When a shock absorber reaches full extension, its piston stack must not strike the rod guide. A cushion on the rod, inside the damper, takes the blow.

Requirements:
- It lies between a 25 mm steel flange on the rod (the datum) and the guide's flat face, which is 26 mm outside with a 14 mm hole.
- At rest and extended, the faces must stand 8 mm apart under the main spring's 1 kN. This sets the unit's length.
- In normal riding, topping out pulls on the eyes with up to 3 kN. The main spring adds its own 1 kN, or 2 kN at full preload, so the blow on the cushion reaches 5 kN.
- The rod is 12 mm across and the surrounding bore 27 mm. The cushion must stay near the flange and must not jam in the bore.
- It works in hot mineral oil for the life of the sealed damper.
- 50,000 a year.

Oil for life points to nitrile rubber, and 5 kN on so small a ring to a hard grade, 90 Shore A. It is compression moulded as a plain ring.

Free length is 9 mm, so the main spring squeezes it by 1 mm to reach the 8 mm gap. The actual squeeze at 1 kN has to be tested, because it moves the eye centres.

The outside is 24 mm. Squeezed to 8 mm it swells to about 25 mm, still clear of the 27 mm bore. It would fill the bore only at about 6.8 mm long, and from there it stiffens sharply. With 1 kN for the first millimetre, a blow of 5 kN is likely to get there, so the test must also show that the ring comes free of the bore as the load goes. The 11.5 mm bore grips the rod, so the ring stays put. Outer edges have 1 mm radii. On the guide's face the blow makes about 5,000 / 226 = 22 MPa, less as the ring spreads.

The model, in FreeCAD:

```python
"""Rebound bumper. Drawn free: it grips the rod."""

import FreeCAD as App
import Part
from FreeCAD import Vector

BUMPER_D = 24
BUMPER_BORE = 11.5
BUMPER_L = 9
BUMPER_R = 1


def plain_ring(d, bore, height):
    return Part.makeCylinder(d / 2, height).cut(Part.makeCylinder(bore / 2, height))


ring = plain_ring(BUMPER_D, BUMPER_BORE, BUMPER_L)
outer_rims = [
    e
    for e in ring.Edges
    if isinstance(e.Curve, Part.Circle) and abs(e.Curve.Radius - BUMPER_D / 2) < 1e-6
]
bumper = ring.makeFillet(BUMPER_R, outer_rims)

result = bumper
Part.show(result)
```
